Between a gearbox and the bearing beam of a lift screw there must be a housing that holds the gearbox in line and encloses the coupling.

All lengths are from the beam's face.
- Beam: four M6 threads on a 92 circle, 25° above and below the horizontal.
- A bearing clamp ring, 64 mm across, stands 6 mm out of the beam. The housing must centre on it and press it in.
- Coupling: 40 mm across, from 16 to 66 mm. Its set screws are at 28 and 54. The first is tightened beforehand; the second must be reached from above after assembly.
- Gearbox: 40 mm pilot, four M5 on a 52 circle, shaft 35 long. The shaft's tip must lie at 43 mm.
- Gearbox and motor weigh 2.8 kg, centred 179 mm out. Torque: 20 N m.

Yearly need: 50.

The shaft's tip at 43 mm and its length of 35 set the length: 78 mm. Both pilots must share one axis, so the piece is turned, and both are bored in one chucking. It is 6061-T6, anodised.

The mouth has a 64 mm recess, 5.95 deep, for the clamp ring. Behind it the bore narrows to 62, and that 1 mm ledge presses on the ring when the flange is screwed down, so that the same four screws hold the housing and clamp the bearings. The ring stands out 6 mm: in a recess 6 deep, the flange would land on the beam just as the ledge touches the ring, and no clamping force would be left. So the recess is turned 0.05 mm shallower than the ring stands out, measured with the bearings seated: 5.95 for 6 mm.

The 62 mm bore leaves 11 mm all round the coupling. Outside, the body is 74 mm, a 6 mm wall. The overhanging weight makes only 4.9 N m, under 1 MPa in that tube.

The flange is 106 by 10 mm for the 92 circle. The far end is a 10 mm floor with the 40 mm pilot and four 5.5 mm holes. One 10 mm hole in the top, at 54 mm, admits a key to the second set screw.

CAD program (CadQuery, mm):

```python
"""Lift bell. z = 0 is the beam's face, the gearbox lies toward -z, and y is up.

THRUST_X (the beam's face) and COUPLING_X (the coupling's end toward the gearbox) are places along the robot, not lengths from the beam.
"""

import math
import cadquery as cq

CLEARANCE = {3: 3.4, 4: 4.5, 5: 5.5, 6: 6.6, 8: 9, 10: 11}  # ISO 273 medium
LEAD_IN = 0.5
GEARBOX_PILOT = 40
GEARBOX_PCD = 52
THRUST_X = 40
RING_D = 64
RING_L = 6
BELL_RECESS = RING_L - 0.05  # shallower than the ring stands out, so that the ledge clamps the bearings; turned to the measured stand-out
BELL_L, BELL_D, BELL_BORE, BELL_FLOOR, BELL_FLANGE, BELL_PCD, BELL_ANGLES = 78, 74, 62, 10, (106, 10), 92, (-25, 25, 155, 205)
COUPLING_X = -26
COUPLING_SCREWS = (12, 38)
KEY_HOLE = 10


def bolt_circle(pcd, angles=(45, 135, 225, 315)):
    return [(pcd / 2 * math.cos(math.radians(a)), pcd / 2 * math.sin(math.radians(a))) for a in angles]


def section(points):
    """Half the section of a turned piece, as (diameter, z)."""
    return cq.Workplane("XZ").polyline([(d / 2, z) for d, z in points]).close()


def bell_outside():
    (flange, thick), c = BELL_FLANGE, LEAD_IN
    return [(BELL_D - 2, -BELL_L), (BELL_D, 1 - BELL_L), (BELL_D, -thick), (flange - 2 * c, -thick), (flange, c - thick), (flange, -c), (flange - 2 * c, 0)]


def bell_inside():
    floor = BELL_FLOOR - BELL_L
    return [
        (RING_D + 2 * LEAD_IN, 0),
        (RING_D, -LEAD_IN),
        (RING_D, -BELL_RECESS),
        (BELL_BORE, -BELL_RECESS),
        (BELL_BORE, floor),
        (GEARBOX_PILOT, floor),
        (GEARBOX_PILOT, LEAD_IN - BELL_L),
        (GEARBOX_PILOT + 2 * LEAD_IN, -BELL_L),
    ]


key_hole = (
    cq.Workplane("XZ", origin=(0, 0, COUPLING_X + COUPLING_SCREWS[0] - THRUST_X))
    .circle(KEY_HOLE / 2)
    .extrude(-BELL_D / 2)
)

bell = (
    section(bell_outside() + bell_inside())
    .revolve(360, (0, 0, 0), (0, 1, 0))
    .copyWorkplane(cq.Workplane("XY"))
    .pushPoints(bolt_circle(BELL_PCD, BELL_ANGLES))
    .hole(CLEARANCE[6], BELL_FLANGE[1])
    .copyWorkplane(cq.Workplane("XY", origin=(0, 0, BELL_FLOOR - BELL_L)))
    .pushPoints(bolt_circle(GEARBOX_PCD))
    .hole(CLEARANCE[5], BELL_FLOOR)
    .cut(key_hole)  # reaches the coupling's screw
)

result = bell
```
